A sensor lead, flat and 1 x 4 mm, must run down a tap's spout without ever touching the 11 mm hose that slides there. The spout is a brass tube of 27 mm bore; from its lower end, z = 0, it rises straight to z = 84.5 and then bends forward through 168 degrees on a 115 mm radius. The lead starts at the outer wall, from a sensor cup centred 139 degrees into the bend whose notched end lies 18.8 mm back from that centre, and has to reach a groove at the front of the bore whose top is at z = 7. The groove is in the liner of a spigot that fills the wall side of the spout's lowest 12 mm, and lies 7 to 8.4 mm in front of the spout's axis. A hose plug 12.5 mm thick must still pass. Whatever protects the lead has to go in through the spout's open tip and stand the heat of coating. 20,000 are needed a year.

A loose sleeve would wander into the hose's path, so the lead gets a rigid tube, fixed to the spout's wall. C260 brass, 5 x 0.3 mm, can be silver-soldered to the spout at both ends and stands the coating oven. Its 4.4 mm bore just takes the lead, which measures 4.1 mm across its corners.

The start is on the outside of the bend and the groove on the inside, so the tube has to change sides. It is rolled to three arcs: 111 degrees at 126 mm radius along the outer wall, then 42 and 33 degrees at 80 mm, turned out of plane, to wind round the side. Beside it at least 18 mm of bore stays free for the plug.

It begins about 3 mm from the cup and ends, after 8 mm of straight, about 8 mm above the groove and 2 mm clear of the spigot. Those gaps let the lead turn gently into each. Long, even arcs also let the tube swing in from the tip.

CAD program (FreeCAD, mm):

```python
"""Lead conduit, as it lies in the tap: z = 0 is the worktop's face, 177.5 mm below the spout's lower end. The spout rises at y = 10.5 and bends toward -y."""

import FreeCAD as App
import Part
from FreeCAD import Vector

FOOT_D = 52
NECK_D = 31
NECK_Y = (FOOT_D - NECK_D) / 2
TUBE_D = 30
BEND_R = 115
BEND_Z = 262
WINDOW_ANGLE = 139
TUBE_WALL = 1.5
CONDUIT_D, CONDUIT_WALL, CONDUIT_ANGLE, CONDUIT_END = 5, 0.3, WINDOW_ANGLE - 10, 8  # a brass tube that keeps the sensor's lead from the hose
CONDUIT_R = TUBE_D / 2 - TUBE_WALL - CONDUIT_D / 2 - 0.05  # from the spout's centre line, with a gap for the solder
CONDUIT_BENDS = [(0, CONDUIT_ANGLE - 18, BEND_R + CONDUIT_R), (-20, 42, 80), (129, 33, 80)]  # turn, angle, radius

X = Vector(1, 0, 0)
Z = Vector(0, 0, 1)


def shift(x, y, z):
    return App.Placement(Vector(x, y, z), App.Rotation())


def turned(axis, angle):
    return App.Placement(Vector(0, 0, 0), App.Rotation(axis, angle))


def on_bend(angle):
    """A place on the spout's centre line: z runs toward the tip, y points out of the bend."""
    centre = shift(0, NECK_Y - BEND_R, BEND_Z) * turned(X, angle)
    return centre * shift(0, BEND_R, 0)


def conduit_places(steps):
    """From the sensor cup along the outer wall of the bend, then round the side to the liner's groove: z runs along the conduit, y into its bend."""
    places = [on_bend(CONDUIT_ANGLE) * shift(0, CONDUIT_R, 0) * turned(X, 180)]
    for turn, angle, r in CONDUIT_BENDS:
        centre = places[-1] * turned(Z, turn) * shift(0, r, 0)
        places += [
            centre * turned(X, -angle * (k + 1) / steps) * shift(0, -r, 0)
            for k in range(steps)
        ]
    return places + [places[-1] * shift(0, 0, CONDUIT_END)]


places = conduit_places(2)
points = [at.Base for at in places]
path = Part.Wire(
    [Part.Arc(*points[2 * k:2 * k + 3]).toShape() for k in range(len(CONDUIT_BENDS))]
    + [Part.makeLine(points[-2], points[-1])]
)


def rod(radius):
    """A solid round rod along the conduit's path."""
    circle = Part.makeCircle(radius, points[0], places[0].Rotation.multVec(Z))
    return path.makePipeShell([Part.Wire(circle)], True, False)


conduit = rod(CONDUIT_D / 2).cut(rod(CONDUIT_D / 2 - CONDUIT_WALL))

result = conduit
Part.show(result)
```
